For milling, a lathe spindle is held at a fixed angle by a caliper on its tail. The disc for it is needed, 400 a year. It is clamped only at standstill, but turns at up to 4,500 rpm.

Datum is the rear cover's outer face, with distances toward the tail. The open pads stand at 9.5 and 14.5, and each needs 0.5 mm of air. They are 24 mm wide on a mean radius of 71.5 mm and press with 8.7 kN from both sides. Dry, they can pass 370 N m. The caliper's nearest parts outside lie on 171 mm diameter.

The shaft is 77.99 mm, with two opposite keys 8 mm wide and 83 mm across their tops, chamfered 0.5; their straight flanks end at 7.5. A spacer ends at -5, inside the cover's 101 mm bore. A flange, 104 mm across, clamps the disc from behind at 14.

No heat builds up in a disc that is clamped at standstill, so it can be thin. The open pads leave room for 4 mm, and where the plate meets the hub 370 N m gives only 370,000 / (2π x 50² x 4) = 6 MPa. At 168 across it covers the pads, which reach 167, and clears the caliper.

The hub, 100 across and 15 long, reaches through the cover to the spacer with 0.5 round it. It also gives the keys length: each carries 370 / 0.08 = 4.6 kN on 12.5 x 2 mm of flank, or 185 MPa. That calls for quenched and tempered 42CrMo4. The keyways are 8 wide without added play, as play here would show in the held angle.

A 2 mm radius joins hub and plate. The disc is turned from hollow bar and broached. Bore and all faces are then ground, so that it runs true between the pads.

The part in CadQuery (millimetres):

```python
"""Brake disc, built along z toward the tail; z = 0 is the hub's front end, at -5 from the rear cover's outer face.

Stations (_X) count from the headstock's front wall, which puts that face at 377.
"""

import cadquery as cq

RING_EDGE = 0.4
TAIL_D = 78
KEY = (25, 8, 5)
KEY_SUNK = 2.5
KEY_PLAY = 0.2
REAR_LAND_D = 100
WHEEL_X = 360
WHEEL_T = 9
DISC_SPACER_X, DISC_SPACER_L = WHEEL_X + WHEEL_T, 3  # ground to measure once the bearings are set, to centre the disc between the open pads
HUB_X, DISC_X, DISC_D, DISC_T, DISC_ROOT_R = DISC_SPACER_X + DISC_SPACER_L, 387, 168, 4, 2
KEYWAY_SPAN = TAIL_D + 2 * (KEY[2] - KEY_SUNK + KEY_PLAY)


def section(zero, *corners):
    """Half section of a round piece, from corners given as (diameter, station)."""
    return cq.Workplane("XZ").polyline([(d / 2, x - zero) for d, x in corners]).close()


zero, back = HUB_X, DISC_X + DISC_T


def is_root(rim):
    return abs(rim.radius() - REAR_LAND_D / 2) < 0.01 and abs(rim.Center().z - (DISC_X - zero)) < 0.01


disc = section(
    zero, (TAIL_D, zero), (REAR_LAND_D, zero), (REAR_LAND_D, DISC_X), (DISC_D, DISC_X), (DISC_D, back), (TAIL_D, back)
).revolve(360, (0, 0), (0, 1))
disc = disc.edges("%CIRCLE").filter(lambda rim: not is_root(rim)).chamfer(RING_EDGE)
disc = disc.edges("%CIRCLE").filter(is_root).fillet(DISC_ROOT_R)
disc = disc.cut(
    cq.Workplane("XY").box(KEYWAY_SPAN, KEY[1], back - zero, centered=(True, True, False))
)  # two keyways

result = disc
```
